A laboratory oven's cabinet needs a front that ties its sides together, carries the doors and lets hot and live parts through; 300 are made a year. Heights are from the cabinet's underside, widths from its centreline, depths from the front face. The sides' inner faces are 517.6 mm apart, fixed 11 mm deep at heights 211, 447 and 683 with 4.2 mm tapping screws; the top's underside is at 708.8, and a floor tray with a 22 mm rim of the same width stands directly behind. A hot ring 367 mm square, centred at 352, must not touch while it grows about 1.5 mm. Tubes pass between heights 596 and 656, out to 195 mm right and 125 mm left, and a 45 mm square controller at 56, with wires to a switch 90 mm to its right. Front covers fix with the same screws at ±246, heights 40, 90, 613 and 663. A catch needs a 12 by 44 mm hole at 242 left, height 352. On the right, M6 hinge bolts 12 mm deep at 133, 171, 533 and 571, screwed into 6 mm tapped plates that are welded on behind the sheet, carry 14 kg of doors, whose centre swings 260 mm out.

The frame has to be mostly holes and still hold the doors. I cut it from 1.5 mm 304 stainless by laser and fold a 30 mm flange back along each side, which takes the side fixings and the hinge bolts. The doors' couple is 14 × 9.81 × 0.26 = 36 Nm. Over the 400 mm between hinge centres that is about 90 N, taken 12 mm from the fold, where the flange is stiff.

The flanges start 23 mm up, because the floor tray's rim occupies the same width below. There the frame is a flat apron that lies against the tray.

The main opening is 372 mm square, which leaves 2.5 mm of air round the hot ring and a 73 mm land at each side. One opening of 430 by 95 mm passes all the tubes, and one of 250 by 62 mm the controller and the switch's wires. Their corners are rounded. Side fixings are 3.3 mm pilots, so the screws form their own thread.

The part in FreeCAD (millimetres):

```python
"""Front frame."""

import FreeCAD as App
import Part
from FreeCAD import Vector

WIDTH, HEIGHT, AXIS_Z = 520, 710, 352
SKIN = 1.2
FRAME_T = 1.5
FLANGE = 22
FRAME_FLANGE = 30
SIDE, INSIDE, CEILING = WIDTH / 2, WIDTH / 2 - SKIN, HEIGHT - SKIN
SCREW_INSET, SIDE_SCREW_Z = 11, (211, 447, 683)
CLEAR = 4.8
PILOT = 3.3
M6_CLEAR = 6.6
FASCIA_SCREW_Y, LOWER_SCREW_Z, UPPER_SCREW_Z = (-246, 246), (40, 90), (613, 663)
CONTROL_Z = 56
BORE = 305
WALL = 6
SHELL = BORE + 2 * WALL
RING = SHELL + 50
CATCH_CUT = (12, 44)
INNER_CATCH_Y = 242
KNUCKLE_R = 4.1
BOLT_X = 16
BOLT_SPAN = 38
INNER_HINGE_Z = (-200, 200)
INNER_PIN = (-4, -SIDE - KNUCKLE_R)
VALVE_Z = 651

COVER_SCREWS = [(side, z) for side in (-1, 1) for z in SIDE_SCREW_Z]
FASCIA_SCREWS = [(y, z) for z in LOWER_SCREW_Z + UPPER_SCREW_Z for y in FASCIA_SCREW_Y]
CABINET_BOLTS = [
    Vector(INNER_PIN[0] + BOLT_X, INNER_PIN[1] + KNUCKLE_R, AXIS_Z + z + dz)
    for z in INNER_HINGE_Z
    for dz in (-BOLT_SPAN / 2, BOLT_SPAN / 2)
]


def channel_block(inset, radius):
    """A block inset from the outside of the channel, with its two upright front edges rounded."""
    half = INSIDE - inset
    block = Part.makeBox(
        FRAME_FLANGE - inset, 2 * half, CEILING - SKIN - FLANGE - 1, Vector(inset, -half, FLANGE + 1)
    )
    edges = [e for e in block.Edges if e.BoundBox.ZLength > 1 and e.CenterOfMass.x < inset + 0.1]
    return block.makeFillet(radius, edges)


def opening(y, z, width, height, radius=0):
    """A cutter for a window in the front, centred on y and z."""
    block = Part.makeBox(FRAME_T, width, height, Vector(0, y - width / 2, z - height / 2))
    if radius:
        block = block.makeFillet(radius, [e for e in block.Edges if abs(e.Length - FRAME_T) < 0.01])
    return block


frame = channel_block(0, 2 * FRAME_T).cut(channel_block(FRAME_T, FRAME_T))

# apron, spot welded to the base
apron_width = 2 * INSIDE - 4 * FRAME_T
apron = Part.makeBox(FRAME_T, apron_width, FLANGE + 1, Vector(0, -apron_width / 2, 0))
frame = frame.fuse(apron).removeSplitter()

cutters = [
    opening(0, AXIS_Z, RING + 5, RING + 5, 6),  # an air gap parts the frame from the hot rim
    opening(0, VALVE_Z - 15, 430, 95, 10),
    opening(0, CONTROL_Z + 2, 250, 62, 6),
    opening(INNER_CATCH_Y, AXIS_Z, *CATCH_CUT),
]
for side, z in COVER_SCREWS:
    cutters.append(Part.makeCylinder(PILOT / 2, 5, Vector(SCREW_INSET, side * SIDE, z), Vector(0, -side, 0)))
for y, z in FASCIA_SCREWS:
    cutters.append(Part.makeCylinder(CLEAR / 2, 5, Vector(FRAME_T, y, z), Vector(-1, 0, 0)))
for place in CABINET_BOLTS:
    cutters.append(Part.makeCylinder(M6_CLEAR / 2, 5, place, Vector(0, 1, 0)))

result = frame.cut(cutters).removeSplitter()
Part.show(result)
```
